- Holds one cuvette, 12.5 x 12.5 x 45 mm, warm and in line with three light paths in a bench reader. 600 a year.
- Datum: cuvette axis, on top of four 3 mm insulating spacers; y back, z up, mm. Screws rise through the spacers at x ±14, y ±14. All screws are M3 and go at most 7 mm into the holder.
- Light crosses 8.5 mm above the cuvette's base: in from the left, out to the right, and out at the back for fluorescence. Each path has an M9 x 1 fitting, 5 mm long, and a 7.9 x 1 mm window, which is glued in.
- A leaf spring, 8 mm wide, presses the cuvette backward. It is screwed on top at y -17.5 and hangs in front of the cuvette, from y -12, down to z 7.
- A spill well is bedded on top at z 24, with screws at x ±14, y -14. Its floor is open over x ±8.5, y -22.5 to 8.5.
- A 10 W foil heater, 36 x 20 mm, needs a flat face.
- Insertion takes 5 N at most. Spilt samples must not get through.

Three light paths must cross at one point in the cuvette, so pocket and ports are milled in a single block of 6061. Aluminium also carries the heater's warmth round the cuvette, and black anodising cuts reflections.

The pocket is 12.7 mm square, which gives 0.2 mm of play from side to side. In front, the slot and the corner bores leave no wall, so the cuvette could move 1.2 mm forward; only the spring holds it against the back. A cuvette has sharp corners, so 4 mm bores relieve those of the pocket. A 1 mm chamfer guides the cuvette in, and a slot 9 mm wide in front makes room for the spring.

The pocket's floor is at z 4, which puts the ports at z 12.5. Each port steps down from its M9 thread to an 8 mm bore that seats the window, then to a 4 mm hole into the pocket. With the windows glued in all round, a closed floor and blind screw holes, a spill stays in the pocket and the well above it.

The block is 40 x 45 x 24 mm. Its sides give each port 13.65 mm of depth for fitting and window, and its plain front face takes the heater.

The part in build123d (millimetres):

```python
"""Cuvette holder."""

from collections import namedtuple
from build123d import *

ADD = Mode.ADD
CUT = Mode.SUBTRACT
UP = (0, 0, 1)
DOWN = (0, 0, -1)
LEFT = (-1, 0, 0)
RIGHT = (1, 0, 0)
AFT = (0, 1, 0)
ON_BASE = (Align.CENTER, Align.CENTER, Align.MIN)
PITCH = {3: 0.5, 4: 0.7, 5: 0.8, 9: 1}
BLIND = 8
Bore = namedtuple("Bore", "at along d depth kind")  # kind: drill, ream, tap (all through); flat, seat (bored), blind (tapped); thread (in a bore)


def grid(x, y, dx, dy): return sorted({(x + i * dx / 2, y + j * dy / 2) for i in (-1, 1) for j in (-1, 1)})


def level(points, z): return [(x, y, z) for x, y in points]


def bores(points, along, d, depth, kind="drill"): return [Bore(p, along, d, depth, kind) for p in points]


def facing(point, way): return Location(Plane(point, z_dir=way))


LEAD_IN = 1
OPTIC_D = 8
PORT_THREAD = 9
PORT_LENGTH = 5
HOLDER, POCKET, POCKET_FLOOR, BEAM_H, LEAF_ROOM = (-20, 20, -25, 20, 0, 24), 12.7, 4, 8.5, (9, 12.5)
HOLDER_SCREWS, WELL_SCREWS, LEAF_SCREW, WINDOW_SEAT = grid(0, 0, 28, 28), grid(0, -14, 28, 0), (0, -17.5), 10
HOLDER_PORTS = [((x, y, POCKET_FLOOR + BEAM_H), way) for x, y, way in ((HOLDER[0], 0, LEFT), (0, HOLDER[3], AFT), (HOLDER[1], 0, RIGHT))]
HOLDER_HOLES = (bores(level(grid(0, 0, POCKET - 1, POCKET - 1), HOLDER[5]), DOWN, 4, HOLDER[5] - POCKET_FLOOR, "flat")
                + bores(level(WELL_SCREWS + [LEAF_SCREW], HOLDER[5]), DOWN, 3, BLIND, "blind") + bores(level(HOLDER_SCREWS, 0), UP, 3, BLIND, "blind")
                + [Bore(p, tuple(-Vector(way)), *size) for p, way in HOLDER_PORTS
                   for size in ((OPTIC_D, WINDOW_SEAT, "flat"), (4, 15, "drill"), (PORT_THREAD, PORT_LENGTH + 2, "thread"))])


def block(x0, x1, y0, y1, z0, z1, mode=ADD, r=0, taper=0, plane=Plane.XY):
    """A rectangle drawn at z0 and extruded to z1."""
    with BuildSketch(plane.offset(z0)) as plan:
        with Locations(((x0 + x1) / 2, (y0 + y1) / 2)):
            RectangleRounded(x1 - x0, y1 - y0, r) if r else Rectangle(x1 - x0, y1 - y0)
    extrude(plan.sketch, z1 - z0, taper=taper, mode=mode)


def pad(size, z0, z1, mode=ADD, at=(0, 0), **shape):
    block(at[0] - size[0] / 2, at[0] + size[0] / 2, at[1] - size[1] / 2, at[1] + size[1] / 2, z0, z1, mode, **shape)


def drill(holes):
    for d, depth, kind in dict.fromkeys(h[2:] for h in holes):
        with Locations(*[facing(h.at, h.along) for h in holes if h[2:] == (d, depth, kind)]):
            Cylinder(d / 2, depth, align=ON_BASE, mode=CUT)
            if kind == "blind":
                Cylinder((d - PITCH[d]) / 2, depth + 2.5, align=ON_BASE, mode=CUT)


def pocket_plan():
    with BuildSketch() as plan:
        RectangleRounded(POCKET, POCKET, 2.2)
        RectangleRounded(*LEAF_ROOM, 2.2, align=(Align.CENTER, Align.MAX))
    return plan.sketch


with BuildPart() as holder:
    block(*HOLDER, r=2)
    extrude(pocket_plan().moved(Pos(0, 0, POCKET_FLOOR)), HOLDER[5], dir=UP, mode=CUT)
    pad((POCKET, POCKET), HOLDER[5] - LEAD_IN, HOLDER[5], CUT, r=0.5, taper=-45)
    drill(HOLDER_HOLES)

result = holder.part
```
